Inside a track trolley's gauge-measuring slide, a long compression spring (24.5 mm inside, 252 free) works at lengths of 85 to 153 mm and would buckle without a core; 40 cores are needed a year. The core stands on a fixed support plate 16 mm thick, held through a 9 mm hole by an M8 screw, and two M22 × 1.5 ring nuts on it, 7 mm thick each, set the spring's fixed end about 16 mm from the plate and pass on up to 126 N. The spring's other end pushes a moving wall, 12 mm thick with a 23 mm hole, whose near face travels between 101 and 169 mm from the plate; the next obstacle is 247 mm away, and the space is closed and lightly greased.

The core has to reach into the moving wall at its farthest point, or the wall could come back and catch the end. At 172 mm it still stands 3 mm inside the hole when the wall is 169 mm out, and it stays 75 mm short of the obstacle.

Acetal rod suits the job: coils and wall can rub on it without scoring, and 22 mm rod is bought centreless-ground to size, so only the ends are turned. That diameter leaves 1.25 mm all round inside the spring and 0.5 mm in the wall's hole. Plain extruded rod won't do: it is sold some tenths of a millimetre oversize, which can use up most of the play in that hole.

M22 × 1.5 at the root takes the two nuts, one to set the force and one to lock it. The spring pushes the nuts toward the plate and so presses the core onto its seat. The M8 screw only keeps it there, in a thread 22 mm deep because plastic threads need length. Chamfers of 1.2 mm lead the nuts on and the tip into the hole.

The part in CadQuery (millimetres):

```python
"""Spring guide. M22 x 1.5 at its root, for the two preload nuts."""

import math
import cadquery as cq

PITCH = {3: 0.5, 4: 0.7, 5: 0.8, 6: 1, 8: 1.25, 10: 1.5}
GUIDE_D = 22
GUIDE_L = 172


def revolved(*outline):
    """A solid of revolution about z from (radius, z) corners."""
    return cq.Workplane("XZ").polyline(outline).close().revolve(360, (0, 0), (0, 1))


def point_depth(d):
    return d / 2 / math.tan(math.radians(59))


def tapped_hole(m, depth):
    """Blind thread, drilled three pitches deeper."""
    core, drilled = round(m - PITCH[m], 1), depth + 3 * PITCH[m]
    return revolved((0, 0), (m / 2, 0), (m / 2, depth), (core / 2, depth), (core / 2, drilled), (0, drilled + point_depth(core)))


guide = (
    cq.Workplane("XY")
    .circle(GUIDE_D / 2)
    .extrude(GUIDE_L)
    .edges("%CIRCLE")
    .chamfer(1.2)
    .cut(tapped_hole(8, 22))
)

result = guide
```
